- The motor's pinion in a 4:1 planetary stage.
- Datum: the motor shaft's front end, z = 0, z toward the motor.
- Shaft: steel C45, not hardened, 5.006 mm across, within 0.0025 mm either way. The gear sits flush with its end.
- Mates: three planets of 21 teeth, module 0.5, 20°, at 10.5 mm centre distance. They are 6 mm wide, nominally at z = 0 to 6, and float a few tenths.
- Room: a bearing stands on the shaft at z = 21.65. During assembly the gear passes a fixed 12.2 mm hole and then slides endwise into the planets.
- Torque up to 0.88 Nm either way, 56 N at each mesh; 3,100 rpm.
- Grease for life, 2,500 hours.
- Yearly need: 20,000.

Centre distance and planets leave 21 teeth, 11.5 mm over the tips, which pass the 12.2 mm hole. Hobbing cuts them quickly. 16MnCr5 with a 0.1 mm case gives hard flanks on a tough core, and a case of 0.4 mm would harden such small teeth right through at the pitch circle.

The gear must hold on a plain 5 mm shaft. Its bore is 4.994 mm, a 0.012 mm press fit. With 0.12 friction over 8.4 mm that holds about 7 Nm, and still about 4 Nm at the loose end of the tolerances. The bore is ground through its case, so that core metal, not the brittle skin, bears the stretch.

At 9 mm the gear is longer than the planets are wide. That lengthens the press fit and covers their float toward the motor. Both ends of the teeth are chamfered, 0.4 mm long at the tip, so that the sun finds its way into the planets.

The part in CadQuery (millimetres):

```python
"""Sun gear."""

from math import acos, cos, degrees, pi, radians, sin, tan
import cadquery as cq

MODULE, PRESSURE_ANGLE, BACKLASH = 0.5, 20, 0.04
SUN_TEETH = 21
SUN_W = 9
SUN_BORE = 4.994
BORE_CHAMFER = 0.3
TOOTH_LEAD_H = 1
TOOTH_LEAD_L = 0.4


def section(*corners):
    """Half section to revolve about z: corners as (diameter, z)."""
    return cq.Workplane("XZ").polyline([(d / 2, z) for d, z in corners]).close()


def polar(r, angle):
    return r * cos(radians(angle)), r * sin(radians(angle))


def gear_outline(teeth, root_d, tip_d, backlash):
    """Involute teeth, the first on +x, each flank as one arc; below the base circle the root is round."""
    alpha, pitch_r = radians(PRESSURE_ANGLE), MODULE * teeth / 2
    base_r = pitch_r * cos(alpha)

    def half_tooth(r):
        roll = acos(min(base_r / r, 1))
        return degrees((pi * MODULE / 2 - backlash) / (2 * pitch_r) + tan(alpha) - alpha - tan(roll) + roll)

    root, tip, step = root_d / 2, tip_d / 2, 360 / teeth
    foot = max(root, base_r)
    mid = (foot + tip) / 2
    sketch = cq.Workplane("XY").moveTo(*polar(foot, -half_tooth(foot)))
    for middle in (k * step for k in range(teeth)):
        sketch = (
            sketch
            .threePointArc(polar(mid, middle - half_tooth(mid)), polar(tip, middle - half_tooth(tip)))
            .threePointArc(polar(tip, middle), polar(tip, middle + half_tooth(tip)))
            .threePointArc(polar(mid, middle + half_tooth(mid)), polar(foot, middle + half_tooth(foot)))
            .threePointArc(polar(root, middle + step / 2), polar(foot, middle + step - half_tooth(foot)))
        )
    return sketch.close()


teeth = SUN_TEETH
width = SUN_W
bore = SUN_BORE

tip = MODULE * (teeth + 2)
low, high = tip - 2 * TOOTH_LEAD_H, tip + 2 * TOOTH_LEAD_H
gear = gear_outline(teeth, MODULE * (teeth - 2.5), tip, BACKLASH).extrude(width)
for face, way in ((0, 1), (width, -1)):
    lead = section((low, face), (high, face), (high, face + 2 * way * TOOTH_LEAD_L))
    gear = gear.cut(lead.revolve(360, (0, 0), (0, 1)))
gear = gear.faces(">Z").workplane(origin=(0, 0, width)).hole(bore)
# the bore rims are the only full circles
gear = gear.edges("%CIRCLE").filter(lambda e: e.IsClosed()).chamfer(BORE_CHAMFER)

result = gear
```
